In a selector valve, the turning member joins a central port to any one of 20 ports at 45 mm radius. Liquids are solvents and wax, up to 70 °C and 0.35 bar. Design that member.

Datum: centre of its top face, depths downwards.
- Against the underside lies a PTFE disc, 3 mm thick, with 5 mm holes at the centre and at 45 mm radius. It slides on the fixed ports and is carried round by two 4 mm pins, 28 mm either side of the centre, on a line square to the one through its holes. O-rings of 7.5 x 2.5 mm go between you and the disc; it must be pressed evenly and must not tilt.
- On top, a spring of 32 mm outside diameter pushes with 340 N.
- A 14 mm spindle enters 6.5 mm deep, with a cross pin 4 x 40 mm at 3 mm depth, turning you with up to 4 N m.
- Fixed posts, 10 mm thick, stand 70.7 mm from the axis. Total depth 25 mm at most.

400 a year.

The member must stay flat and carry a passage inside, so it is milled from aluminium 6061 round bar, 110 mm across, and hard anodised against the liquids.

Two 5 mm holes rise from the underside into a 7 mm drilling made from the rim. That is also the core size for M8 x 1, so the same hole takes a taper plug at its mouth.

O-rings surround both holes. Two more, without holes, lie at 45 mm radius, so that the three outer rings form an equal triangle round the central one. Each then gets about 340 / 4 = 85 N and the disc stays level. The grooves are 2 mm deep, so the 2.5 mm cord is squeezed 20%.

The thickness adds up to 20 mm: groove 2, wall 2, passage 7, wall 2, spindle socket 7. The socket is 14.2 mm wide and the pin's slot 4.2 mm, so the rotor can settle flat while the spindle turns it.

The model, in build123d:

```python
"""Rotor. The origin is the centre of its underside, with z upwards, so the brief's top face is at z = 20.
Its drilling joins the central port to one other. O-rings round both mouths press the PTFE disc onto the fixed ports there."""

from math import cos, radians, sin
from build123d import *

UP = (0, 0, 1)
FORE = (0, -1, 0)
SIDES = (-1, 1)
CUT = Mode.SUBTRACT


def at(x, y, z, way=UP):
    """The place of a fastener whose head looks along way."""
    return Plane((x, y, z), z_dir=way).location


def polar(r, angle):
    return r * cos(radians(angle)), r * sin(radians(angle))


TIGHT = 0.03                                    # dowel pins are pressed into holes so much smaller
PORT_R = 45
PORT_D = 5
ROTOR_D = 110
ROTOR_H = 20
SPINDLE_D = 14
SOCKET = 7
PASSAGE_Z = 7.5
PASSAGE_DEEP = ROTOR_D / 2 + 3
DRIVE_SLOT = (45, 4.2, 6)
ROTOR_PORTS, FACE_PINS, ROTOR_PLUG = [(0, 0), (0, -PORT_R)], [(28 * s, 0) for s in SIDES], at(0, -ROTOR_D / 2, PASSAGE_Z, FORE)
RINGS = ROTOR_PORTS + [polar(PORT_R, a) for a in (30, 150)]
RING_R = 5
RING_GROOVE = (3, 2)


def rod(d, z0, z1, places=((0, 0),), mode=Mode.ADD):
    with Locations(*places), Locations((0, 0, (z0 + z1) / 2)):
        Cylinder(d / 2, abs(z1 - z0), mode=mode)


def slab(shape, z0, z1, places=((0, 0),), mode=Mode.ADD, taper=0):
    """An outline, raised from z0 to z1 at each place."""
    solid = Solid.extrude_taper(shape.face(), (0, 0, z1 - z0), taper) if taper else Solid.extrude(shape.face(), (0, 0, z1 - z0))
    with Locations(*places):
        add(Pos(0, 0, z0) * solid, mode=mode)


def plan(points):
    """A polygon; a third number rounds that corner."""
    with BuildSketch() as sketch:
        Polygon(*[p[:2] for p in points], align=None)
        for x, y, radius in [p for p in points if len(p) == 3]:
            fillet(sketch.vertices().sort_by_distance((x, y, 0))[0], radius)
    return sketch.sketch


def oblong(length, width, radius):
    with BuildSketch() as sketch:
        SlotOverall(length, width) if 2 * radius == width else RectangleRounded(length, width, radius)
    return sketch.sketch


def turned(points, mode=Mode.ADD, places=((0, 0),)):
    """A profile of (r, z), revolved at each place."""
    ring = revolve(Plane.XZ * plan(points), Axis.Z, mode=Mode.PRIVATE)
    with Locations(*places):
        add(ring, mode=mode)


inner, outer = RING_R - RING_GROOVE[0] / 2, RING_R + RING_GROOVE[0] / 2
with BuildPart() as part:
    rod(ROTOR_D, 0, ROTOR_H)
    rod(PORT_D, 0, PASSAGE_Z, ROTOR_PORTS, CUT)
    turned([(0, 0), (4, 0), (4, -7), (3.5, -7), (3.5, -PASSAGE_DEEP), (0, -PASSAGE_DEEP - 2.1)], CUT, [ROTOR_PLUG])
    turned([(inner, 0), (outer, 0), (outer, RING_GROOVE[1]), (inner, RING_GROOVE[1])], CUT, RINGS)
    rod(4 - TIGHT, 0, 9, FACE_PINS, CUT)
    rod(SPINDLE_D + 0.2, ROTOR_H - SOCKET, ROTOR_H, mode=CUT)
    slab(oblong(*DRIVE_SLOT[:2], DRIVE_SLOT[1] / 2), ROTOR_H - DRIVE_SLOT[2], ROTOR_H, mode=CUT)

result = part.part
```
